Nine mains outlets stand in a row, and this conductor joins one solder tab of each to a single cable; a power unit uses it for neutral and for earth in each of two rows, so 12,000 a year are needed. The tabs are 4.8 mm wide along the row, 0.8 mm thick and 8 mm long, at 0 and 40 mm and then every 32 mm to 264 mm from the first. Neutral and earth tabs lie in parallel lines 9 mm apart, and their conductors must stay at least 2.5 mm from each other. The cable ends in an M4 ring 8 mm across, beyond the last tab and at most 35 mm from it; the neutral carries 16 A continuously in still air, at no more than 3.5 A/mm².

Tinned copper strip solders straight to the tabs and carries the current in little space. With the tab lines 9 mm apart, a bar 6 mm wide leaves 3 mm to its neighbour.

Each tab passes through a slot 5.6 × 1.3 mm, which gives 0.8 mm of play along the row for nine outlets that never sit exactly on pitch. At a slot, (6 − 1.3) × 1.2 = 5.64 mm² of copper remains, so 16 A makes 2.8 A/mm².

A ring 8 mm across doesn't fit on a 6 mm bar, so the end widens to a 10 mm eye, with its 4.3 mm hole 23 mm from the last slot's middle. It widens to one side only. Turned over, the same bar points its eye away from its neighbour, so one shape serves neutral and earth.

At 12,000 a year, a compound die that cuts slots, hole and outline in one stroke is worth its cost. The corners are rounded to 1 mm.

The model, in CadQuery:

```python
"""Busbar, drawn flat. x runs along the row from the middle of the power unit, so the first tab is at x = -174."""

import cadquery as cq

M4_CLEAR = 4.3
OUTLET_PITCH = 32
C19_X = -174
C13_X = [-134 + OUTLET_PITCH * i for i in range(8)]
OUTLETS_X = [C19_X, *C13_X]
BAR_X = (-188, 118)
BAR_W = 6
BAR_T = 1.2
BAR_R = 1
BAR_SLOT = (5.6, 1.3)
EYE_W = 10  # takes the lead's screw; it points up on an earth bar, down on a neutral bar
EYE_AT = (BAR_X[1] - EYE_W / 2, (EYE_W - BAR_W) / 2)


def bar_outline():
    (x0, x1), half = BAR_X, BAR_W / 2
    return [(x0, -half), (x1, -half), (x1, EYE_W - half), (x1 - EYE_W, EYE_W - half), (x1 - EYE_W, half), (x0, half)]


bar = (
    cq.Workplane("XY")
    .polyline(bar_outline())
    .close()
    .extrude(BAR_T)
    .edges("|Z")
    .fillet(BAR_R)
    .faces(">Z")
    .workplane(origin=(0, 0, 0))
    .pushPoints([(x, 0) for x in OUTLETS_X])
    .rect(*BAR_SLOT)
    .cutThruAll()
    .pushPoints([EYE_AT])
    .hole(M4_CLEAR)
)

result = bar
```
